To find a joint's zero, a bought gauge cartridge feels for a notch on the link that turns past it. Three joints of each robot need a bracket that holds the cartridge across the gap; that makes 2,400 a year, all alike.

Datum: the bracket's mounting flat, and the first of its two screws.

- Two M6 threads, 15 mm deep, lie 16 mm apart. The second is on the side away from the notch.
- On that side the flat ends 25 mm from the first screw.
- The notch lies 26 mm from the first screw, on the line through both, on a face 10 mm below the flat.
- The cartridge has an M10 thread 14 mm long and a shoulder of 20 mm. The shoulder must seat 22 mm above the notched face, since the feeler's gap is only 1 mm.
- Loads are those of a hand tool.

Thickness is the size that matters. The flat is 10 mm above the notched face and the cartridge must seat at 22 mm, so the bracket is 12 mm thick. Both faces are milled, because raw bar could use up part of the 1 mm gap.

The rest is a flat bar, 62 x 20 mm with 6 mm corners. The width equals the cartridge's shoulder, which thus seats all round. The rear end stops 24 mm behind the first screw, inside the flat.

The screw holes are 6.2 mm, closer than usual for M6, so the feeler can lie no more than about 0.4 mm to one side of its place over the notch. The M10 thread goes right through.

Aluminium 6061-T6 is strong enough for a hand-tightened cartridge and mills quickly. Tumbling takes off the burrs.

CAD program (CadQuery, mm):

```python
"""Gauge holder. Carries the gauge cartridge of A1, A4 or A6 across the joint."""

import cadquery as cq

HOLDER_T, HOLDER_NOSE, HOLDER_SCREWS = 12, 26, [(0, 0), (-16, 0)]

HOLDER = (7, 0, 62, 20, 6)  # a rounded rectangle: x, y, w, h, r

x, y, w, h, r = HOLDER

part = (
    cq.Workplane("XY")
    .center(x, y)
    .rect(w, h)
    .extrude(HOLDER_T)
    .edges("|Z")
    .fillet(r)
)

# screws
part = (
    part.faces(">Z")
    .workplane(origin=(0, 0, HOLDER_T))
    .pushPoints(HOLDER_SCREWS)
    .hole(6.2)
)

# gauge cartridge
part = (
    part.faces(">Z")
    .workplane(origin=(HOLDER_NOSE, 0, HOLDER_T))
    .hole(10)
)

result = part
```
